A sprayer's tank has a flat-sided rib at one end, where the handgun and its coiled hose are to hang.

- Two M8 studs stand out of the rib, 200 mm apart on a level line. Nuts on them form a flat seat 8 mm clear of the rib.
- Hose: 9 m long, 21 mm outside. The coil must not slide off sideways.
- The gun hangs on an M6 threaded hook, 140 mm to one side of the middle. The outer face that the hook's nut bears on is 48 mm out from the seat, to keep the gun clear of the tank.
- Weight: 3.5 kg of full hose and 1 kg of gun, doubled by bumps to 90 N.
- Outdoors, chemicals. 1,200 a year.

I fold one strip of 3 mm S235, 20 mm wide, so that it does both jobs. The middle lies flat on the studs' nuts. At each end an arm comes out square and then turns away from the middle into an ear 48 mm long. The coil hangs over the arms, and the ears stop it from sliding off. Behind each ear there is 45 mm, room for two turns of hose side by side.

The arms stand on edge to the weight, so they hardly bend. The strip twists most between arm and stud: with all 90 N on one ear, 4 N m over about 54 mm³ gives 75 MPa of shear, which S235 bears.

The stud holes are 9 mm. Both ears have a 6.6 mm hole at 140 mm, so the gun can go at either end. Laser, four folds and powder coat.

The part in OpenSCAD (millimetres):

```openscad
// Hose hanger.

$fn = 96;

THIN = 3;
HANGER_L = 236;
HANGER_W = 20;
HANGER_OUT = 48;
HANGER_EAR = 48;
HANGER_BOLT_Y = 100;
GUN_Y = -140;

eps = 0.01;

t = THIN;
y = HANGER_L / 2;

// centres of the bends
ear_bend = [2 * t - HANGER_OUT, y + 1.5 * t];
back_bend = [-2 * t, y - 1.5 * t];

function arc(centre, r, from, to, steps = $fn / 4) =
    [for (i = [0 : steps])
        let (a = from + (to - from) * i / steps)
        centre + r * [cos(a), sin(a)]];

// the same points on the other side, in reverse order
function other_half(points) =
    [for (i = [len(points) - 1 : -1 : 0]) [points[i][0], -points[i][1]]];

// the bends, inside and outside
half = concat(
    [[t - HANGER_OUT, y + HANGER_EAR], [-HANGER_OUT, y + HANGER_EAR]],
    arc(ear_bend, 2 * t, 180, 270),
    arc(back_bend, t, 90, 0)
);
back = concat(
    arc(back_bend, 2 * t, 0, 90),
    arc(ear_bend, t, 270, 180)
);

module bent_strip() {
    linear_extrude(height = HANGER_W, center = true)
        polygon(concat(half, other_half(half), other_half(back), back));
}

module front_outline() {
    difference() {
        // the corners of the ears
        offset(r = 6)
            square([2 * (y + HANGER_EAR) - 12, HANGER_W - 12], center = true);

        for (hole = [[HANGER_BOLT_Y, 9], [GUN_Y, 6.6]], side = [-1, 1])
            translate([side * hole[0], 0])
                circle(d = hole[1]);
    }
}

module hanger() {
    intersection() {
        bent_strip();
        translate([-HANGER_OUT - eps, 0, 0])
            rotate([90, 0, 90])
                linear_extrude(height = HANGER_OUT + 2 * eps)
                    front_outline();
    }
}

hanger();
```
